An oven's control glass, 595 x 94 mm and 0.54 kg, must be held on a flat steel panel face of 590.8 x 87.4 mm without visible fixings, although steel and glass warm and grow differently. From the panel's centre, the join must leave free two 38 mm holes at 170 mm each side, a display of 70 x 21 mm centred 12.5 mm up, and seven touch springs of 7 mm diameter at an 11 mm pitch, 18.5 mm down. Fingers press on the glass daily, and steam reaches its edges.

Liquid adhesive would need time to cure and could creep into the key openings. A die-cut, double-sided acrylic foam tape bonds at once and brings its own openings.

The thickness follows from heat. If the steel warms by 80 K and the glass by 50 K, their ends shift by about 0.15 mm (297 mm x (12 x 80 - 9 x 50) x 10⁻⁶). In 1 mm of foam that is a shear of 15%, which it can follow.

The tape covers the panel's whole flat face, so the glass is backed all round each key, and the edge is closed to steam. The glass's weight is trivial on some 47,000 mm².

The key holes are 8 mm, half a millimetre clear of the springs all round. That leaves webs of 3 mm between them, which a steel-rule die can still cut and a worker can lay without tearing.

CAD program (OpenSCAD, mm):

```openscad
// Fascia tape. Double-sided acrylic foam: it bonds the fascia glass to the panel, and gives as the two grow with heat

$fn = 96;

THIN = 0.6;
SHEET = 0.8;
TAPE = 1;
WIDTH = 595;
FASCIA_Z = 548;
KNOB_X = 170;
KNOB_HOLE = 38;
DISPLAY_W = 70;
DISPLAY_H = 21;
DISPLAY_UP = 12.5;
KEYS = 7;
KEY_PITCH = 11;
KEY_DOWN = 18.5;
KEY_D = 8;
TOP_Z = 594;
PANEL_H = 2 * (TOP_Z - THIN - FASCIA_Z - 0.1);
KEY_PLACES = [for (k = [0 : KEYS - 1]) [(k - floor(KEYS / 2)) * KEY_PITCH, -KEY_DOWN]];

module rounded_rect(size, r) {
    offset(r = r)
        offset(delta = -r)
            square(size, center = true);
}

module display_opening() {
    translate([0, DISPLAY_UP])
        rounded_rect([DISPLAY_W, DISPLAY_H], 1);
}

linear_extrude(TAPE)
    difference() {
        rounded_rect([WIDTH - 1 - 4 * SHEET, PANEL_H - 4 * SHEET], 1);
        display_opening();
        for (p = KEY_PLACES)
            translate(p)
                circle(d = KEY_D);
        for (x = [-KNOB_X, KNOB_X])
            translate([x, 0])
                circle(d = KNOB_HOLE);
    }
```
